As a robot gripper lets go of a steel ring, this sprung part presses the ring flat against a lathe's chuck. The rings have bores of 64 to 70 mm. All positions are from the gripper's axis. Three 6 mm gripping pins pass through the part at 60°, 180° and 300°, and move outward from a radius of 27.5 to 33.5 mm. Three bronze guide bushes with 7.03 mm spigots, 3 mm long, are pressed into it at a radius of 17 mm, at 0°, 120° and 240°. Air blown along the axis must get through to clear chips. The springs push with 11 N in all while a ring is held. Coolant and chips surround it, and 3,000 are needed yearly.

The plate must catch the ring's face outside its bore. At 80 mm across it overlaps rings of 64 to 70 mm bore by 5 to 8 mm, everywhere but at the pins.

The pins need radial slots. These are 8 mm wide, 1 mm clear on each side, and begin at a radius of 23.5 mm. Closed slots would leave only about 2.5 mm of rim outside the pins' travel, so they run out through the edge, with the corners rounded to 1.5 mm. A 16 mm hole in the middle lets the blown air through.

11 N hardly loads the plate. Its 3 mm thickness matches the spigots, which are pressed into 7 mm holes.

304 stainless stands coolant without a coating that chips would scratch. At 3,000 a year a flat outline suits laser cutting. The three guide holes are then reamed in a jig, since the bushes have to run on fixed rods.

CAD program (CadQuery, mm):

```python
"""Pusher plate. Sprung, it presses the ring against the lathe's chuck when the fingers let go."""

import math
import cadquery as cq

JAW_ANGLES = (60, 180, 300)
PIN_R = 27.5
PUSHER_D = 80
PUSHER_T = 3
GUIDE_SEAT_D = 7
ROD_R = 17


def at_slot_mouth(edge):
    c = edge.Center()
    return math.hypot(c.x, c.y) > PUSHER_D / 2 - 0.1 and abs(c.y) > 1


plate = (
    cq.Workplane("XY")
    .circle(PUSHER_D / 2)
    .circle(8)
    .extrude(PUSHER_T)
    .polarArray(PIN_R + 10, JAW_ANGLES[0], 360, 3)
    .slot2D(20 + 8, 8)
    .cutThruAll()
    .edges("|Z")
    .filter(at_slot_mouth)
    .fillet(1.5)
    .polarArray(ROD_R, 0, 360, 3)
    .circle(GUIDE_SEAT_D / 2)
    .cutThruAll()
)

result = plate
```
